The control handle of a slab lifter has two long arms that must come off for transport and repair. Each plugs into a socket on the hanger, which is the part wanted here.

- Distances count forward from the beam's axis.
- Behind: the front face of a cross tube, at 12.5 mm, 50 mm high with corners of 4.5 mm radius, so flat over 41 mm. The cross tube ends at a leg whose front is flush with it, and the socket's outer side wall stands on the seam between them.
- Arm: 65 mm wide, 40 mm high, its rear end at 14 mm. Its underside lies 4 mm above the cross tube's underside.
- Two M8 bolts come from below at 32 and 58 mm and pull the arm down.
- A 10 mm plate, 70 mm wide, lies under the socket and spreads the bolts' pull.
- Load: 125 N down on the arm's handle, at 1246 mm, and about 100 N at 480 mm, the weight of the arm with half of the handle and half of the control box that the two arms carry.
- The arm is fitted to the finished hanger and must then slide in by hand.
- Outdoor-grade protection is not needed, but water and slurry are constant.
- Yearly need: 300.

A piece of 75 x 50 x 4 mm tube does the job with one saw cut at each end and two holes. Inside it measures 67 x 42 mm, which leaves the arm 2 mm in width and height for paint, weld distortion and the arm's own tolerance. The weld seam inside bought tube would use up that play, so it is dressed flush before the piece is welded on. The bolts draw the arm onto the floor, so the play in height ends up on top and does not let the handle rock.

The material is S355, which welds to the cross tube. The tube's 50 mm height matches the cross tube's, so upper and lower walls line up with the cross tube's own walls. They stand on its rounded corners, where a gap opens to 4.5 mm at the outside, and the weld must fill it. The seam between cross tube and leg is ground flush first, so that the socket's end seats. At that joint 125 N x 1.23 m + 100 N x 0.47 m = 201 N m gives about 14 MPa.

The 60 mm length gives the bolts their leverage. The arm pries about the socket's mouth, at 72.5 mm, and the rear bolt, 40.5 mm behind it, then pulls with about 4.1 kN. The holes are 9 mm, through the lower wall only, and the plate below leads that pull into the side walls.

The part in OpenSCAD (millimetres):

```openscad
// Arm socket. y = 0 is above the beam's axis and forward is -y; z = 0 is the cross tube's mid-height.

$fn = 96;

LEG_T = 25;
CROSS_H = 50;
SOCKET_W = 75;
SOCKET_WALL = 4;
SOCKET_L = 60;
SOCKET_R = 6;
ARM_BOLT_YS = [-32, -58];
CLEAR_M8 = 9;

module rounded_rectangle(w, h, r) {
    offset(r = r)
        square([w - 2 * r, h - 2 * r], center = true);
}

module hollow_section(w, h, wall, r) {
    difference() {
        rounded_rectangle(w, h, r);
        rounded_rectangle(w - 2 * wall, h - 2 * wall, r - wall);
    }
}

difference() {
    translate([0, -LEG_T / 2, 0])
        rotate([90, 0, 0])
            linear_extrude(height = SOCKET_L)
                hollow_section(SOCKET_W, CROSS_H, SOCKET_WALL, SOCKET_R);

    for (y = ARM_BOLT_YS)
        translate([0, y, -CROSS_H])
            cylinder(d = CLEAR_M8, h = CROSS_H);
}
```
